Small job: the grip on the dirt basket of a pool robot. It stands in a well in the basket's lid, 110 × 62 mm at the top and 24 mm deep, tapering in by 3°. The well's floor is 2.2 mm thick and has two 3.9 mm holes, 37 mm either side of the middle, open from below.

When the robot is shut, a duct lies 27.5 mm above the well's floor, measured with the basket down on its stop. Springs press the basket up with 36 N, and it is this grip, touching the duct, that holds the basket down. So its top has to end just under that height. Pulled up before it has drained, the basket weighs about 4 kg, so count on 40 N. Wet fingers, chlorine. We need 20,000 a year.

The height is set by the duct: 26.9 mm, 0.6 mm short of it, so the closed robot holds the basket down. A moulded grip of this height varies by about 0.2 mm, and basket and lid add about 0.4 mm, so the gap is enough for all three. With only 0.1 mm, a grip that comes out tall finds the basket already on its stop, and the lid has to be forced. The springs take the gap up. The mould starts with feet 0.5 mm shorter, for 26.4 mm in all; close the lid on the first parts, then lengthen the feet until 0.6 mm of gap is left.

The grip is a bar of 92 × 18 mm on two round feet. Between them and under the bar there is room of about 66 × 20 mm for the fingers. The bar is 7 mm deep, hollow from below with 2.2 mm walls, since a solid one would sink in the mould. At 40 N in the middle of 74 mm the moment is 740 N mm; the channel has about 204 mm⁴, so its lower edges see 17 MPa, about half of what PP stands.

PP resists chlorine and costs little. The top edge is rounded by 2.5 mm for the hand. The lower edges, which the fingers pull on, are rounded by 0.8 mm, inside and out, and the mould's parting line lies where the outer rounding ends. On square edges it would leave its flash right there, against wet skin. Each foot has a blind hole for a 3.5 mm thread-forming screw from below. Bar and feet draw in one direction, so the mould needs no side cores.

The model, in CadQuery:

```python
"""Basket handle."""

import math
import cadquery as cq

DRAFT = 0.6  # degrees, on the feet and their holes; the bar has 2
PILOT = {2.9: 2.35, 3.5: 2.85, 4.2: 3.4}
BOSS = {2.9: 6.0, 3.5: 7.2, 4.2: 8.6}
DECK = 192
DUCT_FLOOR = 198
COVERED = DECK + 0.3
BASKET_TOP = COVERED
BASKET_WALL = 2.2
GRIP_SCREWS = [(-37, 0), (37, 0)]
WELL_DEPTH = 24


def slope(degrees=DRAFT):
    return math.tan(math.radians(degrees))


def oblong(width, length, r, grow=0):
    """A rectangle with round corners, moved outward by grow."""
    return cq.Sketch().rect(width + 2 * grow, length + 2 * grow).vertices().fillet(r + grow)


def prism(plan, z0, z1, grow=0, draft=0):
    """The outline at z0, carried to z1; it narrows on the way by the draft."""
    height = z1 - z0
    base = oblong(*plan, grow)
    end = oblong(*plan, grow - height * slope(draft))
    return (
        cq.Workplane("XY", origin=(0, 0, z0))
        .placeSketch(base, end.moved(cq.Location(cq.Vector(0, 0, height))))
        .loft(ruled=True)
    )


def turned(profile):
    """A profile of (radius, z), revolved about z."""
    return cq.Workplane("XZ").polyline(profile).close().revolve(360, (0, 0), (0, 1))


def boss(screw, tip, root):
    r = BOSS[screw] / 2
    return turned([(0, tip), (r, tip), (r + (root - tip) * slope(), root), (0, root)])


def pilot(screw, mouth, floor):
    """The cored hole for a thread-forming screw, with its lead-in."""
    r = PILOT[screw] / 2
    return turned([(0, mouth), (r + 0.4, mouth), (r, mouth + 0.5), (r - (floor - mouth) * slope(), floor), (0, floor)])


GRIP_FOOT = BASKET_TOP - WELL_DEPTH + BASKET_WALL
GRIP_HEIGHT = DUCT_FLOOR - 0.6 - GRIP_FOOT  # the gap takes the spread of grip, basket and lid; the mould starts 0.5 shorter

plan = (92, 18, 8)
handle = (
    prism(plan, GRIP_HEIGHT - 7, GRIP_HEIGHT, draft=2)
    .faces(">Z").edges().fillet(2.5)
    .cut(prism(plan, GRIP_HEIGHT - 7, GRIP_HEIGHT - BASKET_WALL, -BASKET_WALL, 2))
    .faces("<Z").edges().fillet(0.8)  # the fingers pull here; the mould parts where the outer rounding ends
)
for x, y in GRIP_SCREWS:
    handle = handle.union(boss(3.5, 0, GRIP_HEIGHT - 1).translate((x, y, 0)))
    handle = handle.cut(pilot(3.5, 0, GRIP_HEIGHT - BASKET_WALL).translate((x, y, 0)))

result = handle
```
